Design the plug that closes the rear of a 63.05 mm air cylinder bore, 3,000 a year. It can only enter from the front and comes to rest on a lip 60 mm inside and 2.5 mm thick, whose rear inner edge has a 1.2 mm chamfer; measured from the lip's front face, the flat back of a 62.2 mm piston must be stopped 6 mm forward, a 4 mm air hole opens in the bore wall from 4.2 to 8.2 mm forward, and nothing may stand more than 2.5 mm rearward. It seals with a 60 × 1.5 mm O-ring, holds 1.5 MPa (4.7 kN), takes repeated piston blows estimated at 13 kN, and must not slide forward when the chamber is empty.

Air and piston both push this plug onto the lip, so the lip does the holding and the fastening can be light. It is turned from 6061-T6 bar and anodised.

A 40 mm pad, 1.5 mm high, meets the piston. Around it the face falls away in a cone, so air from the side hole gets behind a piston at rest. Under the pad the metal is 7 mm thick; at 1.5 MPa it bends at about 1.24 × 1.5 × 30.5² / 7² = 35 MPa. The piston's blow is the harder load: I estimate about 110 MPa, still to be tested.

The O-ring groove is 60.7 mm across and 2.1 wide, which squeezes the cord by 22%. Round the plug's back stands a rim 0.95 mm thick and 1 mm high, which ends 2 mm behind the shoulder. Once the cover is home, the rim is staked outward over the lip's chamfer. It stays 0.5 mm inside the rear face and carries no air load.

The part in build123d (millimetres):

```python
"""Rear cover. A plug with a pad that the piston lands on. It goes down the bore onto the lip, and its thin rim is staked over the lip's chamfer to keep it there."""

from build123d import *

BORE = 63  # H8, the standard bore of this frame
BODY_L = 112
LIP_AT, LIP_D, LIP_CHAMFER = 109.5, 60, 1.2  # left standing by the boring bar; it takes the air's load and the piston's blow from the rear cover
COVER_T, COVER_PAD_D, COVER_PAD_H, COVER_CONE_D = 4.5, 40, 1.5, 58
COVER_PLAY, COVER_CHAMFER = 0.1, 0.5
COVER_BACK, COVER_RIM_H, COVER_RIM_IN_D = 1, 2, 58
COVER_GROOVE_D = 60.7
COVER_GROOVE_W = 2.1


def half_section(*points):
    """A closed outline of (radius, z) points, to be revolved about z."""
    with BuildSketch(Plane.XZ) as section:
        Polygon(*points, align=None)
    return section.sketch


staked = True

land, spigot, inside = (BORE - COVER_PLAY) / 2, (LIP_D - COVER_PLAY) / 2, COVER_RIM_IN_D / 2
fold = BODY_L - LIP_CHAMFER - LIP_AT - COVER_PLAY / 2
flare = COVER_RIM_H - fold
rim = [(spigot, COVER_RIM_H), (inside, COVER_RIM_H)]
if staked:
    rim = [(spigot, fold), *[(r + flare, z) for r, z in rim], (inside, fold)]
with BuildPart() as cover:
    revolve(half_section((0, -COVER_T - COVER_PAD_H), (COVER_PAD_D / 2, -COVER_T - COVER_PAD_H), (COVER_CONE_D / 2, -COVER_T),
                         (land - COVER_CHAMFER, -COVER_T), (land, COVER_CHAMFER - COVER_T), (land, -COVER_CHAMFER), (land - COVER_CHAMFER, 0),
                         (spigot, 0), *rim, (inside, COVER_BACK), (0, COVER_BACK)), Axis.Z)
    with BuildSketch(Plane.XY.offset(-COVER_T / 2)):
        Circle(BORE / 2)
        Circle(COVER_GROOVE_D / 2, mode=Mode.SUBTRACT)
    extrude(amount=COVER_GROOVE_W / 2, both=True, mode=Mode.SUBTRACT)

result = cover.part
```
